All the control gear of a machine, 13 kg with its centre 50 mm in front, hangs on this upright plate, reached from the front only. Take the middle of its foot on the mounting face as datum: the floor has M4 threads at x = -400, -100 and 400, and a beam 628.5 mm higher has M5 threads at x = ±15, all 22 mm forward; seven drives at x = -390 to -42, 58 mm apart, need M4 at y = 358 and 522, a computer needs M4 at x = 142 and 378, y = 385 and 495, a mounting rail needs M4 at x = -400, 0 and 400, y = 190, and an M4 earth stud sits at (-330, 70). Cable bundles up to 100 × 40 mm pass through near the top at x = -300 and 100, and at (380, 60); the space is 1,000 mm wide, and 12 are needed a year.

Floor and beam threads both lie in front of the mounting face, so the sheet gets a 36 mm flange forward at top and bottom. All five fixing screws can then be reached from the front. It is 1.9 mm steel, laser-cut and bent, 900 mm wide and 627.5 mm high. The gap between floor and beam is 628.5 mm, and a bent height easily strays by 0.5 mm, so a plate as high as the gap might not go in. With 1 mm less, 0.5 to 1.5 mm stays free under the beam; shims fill it between top flange and beam at the two M5 screws, so that these don't bend the flange.

The gear pulls forward with 13 × 9.81 × 0.05 = 6.4 N m. The weakest line crosses the two upper cable windows, where 680 mm of sheet remains: 680 × 1.9²/6 = 409 mm³, so at most 16 MPa.

Sheet this thin will not hold a tapped M4, so 21 holes of 5.4 mm take clinch nuts. The three windows are 110 × 50 mm with 15 mm corners, so that an edge strip follows them. The plate is zinc-plated rather than painted, to keep the face conductive under the gear.

CAD program (build123d, mm):

```python
"""Back plate, laid on its back: x is to the right, y up the plate and z (UP) forward; the origin is the middle of its foot on the mounting face."""

from build123d import *

UP = (0, 0, 1)
FRONT = (0, -1, 0)
BACK = (0, 1, 0)
SIDES = (-1, 1)
CLEAR = {3: 3.4, 4: 4.5, 5: 5.5, 6: 6.6, 8: 9, 12: 13}
CLINCH_HOLE = {3: 4.2, 4: 5.4}
STUD = (4, 10)
THIN = 1.21
SHEET = 1.52
STIFF = 1.9
DEPTH = 1300
FEET = 88
BASE_H = 750
BASE = 60
BASE_TOP = FEET + BASE_H
CROSS_X = (0, -540, 540)  # the machine's cross beams; the plate hangs under the last
FLOOR_Z = FEET + BASE + SHEET
LANE = 15
CABLE_WAYS = {"X trough": (70, 26, 8, STIFF), "Y trough": (56, 56, 5, STIFF), "Niche": (34, 22, 4, THIN), "Back plate": (110, 50, 15, STIFF)}
BACK_PLAY = 1  # under the beam, as a bent height strays by 0.5; shims fill it at the two M5 screws
BACK_PLATE, BACK_PLATE_AT, BACK_FLANGE, BACK_T = (900, BASE_TOP - BASE - FLOOR_Z - BACK_PLAY), (CROSS_X[2], 600), 36, CABLE_WAYS["Back plate"][3]
PLATE_WAYS = [(-300, BACK_PLATE[1] - 60), (100, BACK_PLATE[1] - 60), (BACK_PLATE[0] / 2 - 70, 60)]
SERVO_DRIVE, DRIVE_X, DRIVE_Y = (40, 150, 130), [-390 + 58 * k for k in range(7)], 440
COMPUTER, COMPUTER_AT = (220, 150, 70), (260, 440)
DIN_Y = 190
DIN_SCREWS = (-400, 0, 400)
PLATE_EARTH = (-330, 70)
HIGH = (Align.CENTER, Align.CENTER, Align.MAX)
CUT = Mode.SUBTRACT


def corners(a, b):
    return [(p * a, q * b) for p in SIDES for q in SIDES]


def level(points, z):
    return [(x, y, z) for x, y in points]


def facing(out, points):
    return Locations(*[Plane(point, z_dir=out).location for point in points])


def drill(out, points, d, depth):
    """Holes into the face that looks toward out."""
    with facing(out, points):
        Cylinder(d / 2, depth, align=HIGH, mode=CUT)


def folded(plane, path, t):
    """The section of a sheet with square bends of inside radius t; the metal lies left of the path."""
    points = [Vector(p) for p in path]
    ways = [(b - a).normalized() for a, b in zip(points, points[1:])]
    lefts = [Vector(-way.Y, way.X) * t for way in ways]
    others = [p + shift for p, shift in zip(points, [lefts[0], *(a + b for a, b in zip(lefts, lefts[1:])), lefts[-1]])]
    with BuildSketch(plane, mode=Mode.PRIVATE) as section:
        with BuildLine():
            Polyline(*points, *others[::-1], close=True)
        make_face()
        for k, (a, b) in enumerate(zip(ways, ways[1:]), 1):
            inner, outer = (others[k], points[k]) if a.cross(b).Z > 0 else (points[k], others[k])
            fillet(section.vertices().sort_by_distance(inner)[0], t)
            fillet(section.vertices().sort_by_distance(outer)[0], 2 * t)
    return section.sketch


def back_plate_feet():
    return [(x, BACK_PLATE_AT[1] - DEPTH / 2 - 22) for x in (-400, -100, 400)]


def cable_ways(name, plane, points):
    """Windows through a sheet whose middle lies in the plane."""
    with BuildSketch(plane, mode=Mode.PRIVATE) as windows:
        with Locations(*points):
            RectangleRounded(*CABLE_WAYS[name][:3])
    extrude(windows.sketch, amount=CABLE_WAYS[name][3] / 2, both=True, mode=CUT)


def drive_tabs():
    return [(x, DRIVE_Y + s * (SERVO_DRIVE[1] / 2 + 7)) for x in DRIVE_X for s in SIDES]


def computer_tabs():
    return [(COMPUTER_AT[0] + x, COMPUTER_AT[1] + y) for x, y in corners(COMPUTER[0] / 2 + 8, COMPUTER[1] / 2 - 20)]


def back_plate_nuts():
    return drive_tabs() + computer_tabs() + [(x, DIN_Y) for x in DIN_SCREWS]


def back_plate_hangers():
    return [(s * LANE, BACK_PLATE[1] - BACK_T, 22) for s in SIDES]


wide, high = BACK_PLATE
with BuildPart() as plate:
    extrude(folded(Plane.YZ, [(0, BACK_FLANGE), (0, -BACK_T), (high, -BACK_T), (high, BACK_FLANGE)], BACK_T), amount=wide / 2, both=True)
    drill(UP, level(back_plate_nuts(), 0), CLINCH_HOLE[4], BACK_T)
    drill(UP, [(*PLATE_EARTH, 0)], STUD[0], BACK_T)
    drill(BACK, [(x, BACK_T, 22) for x, _ in back_plate_feet()], CLEAR[4], BACK_T)
    drill(FRONT, back_plate_hangers(), CLEAR[5], BACK_T)
    cable_ways("Back plate", Plane.XY.offset(-BACK_T / 2), PLATE_WAYS)

result = plate.part
```
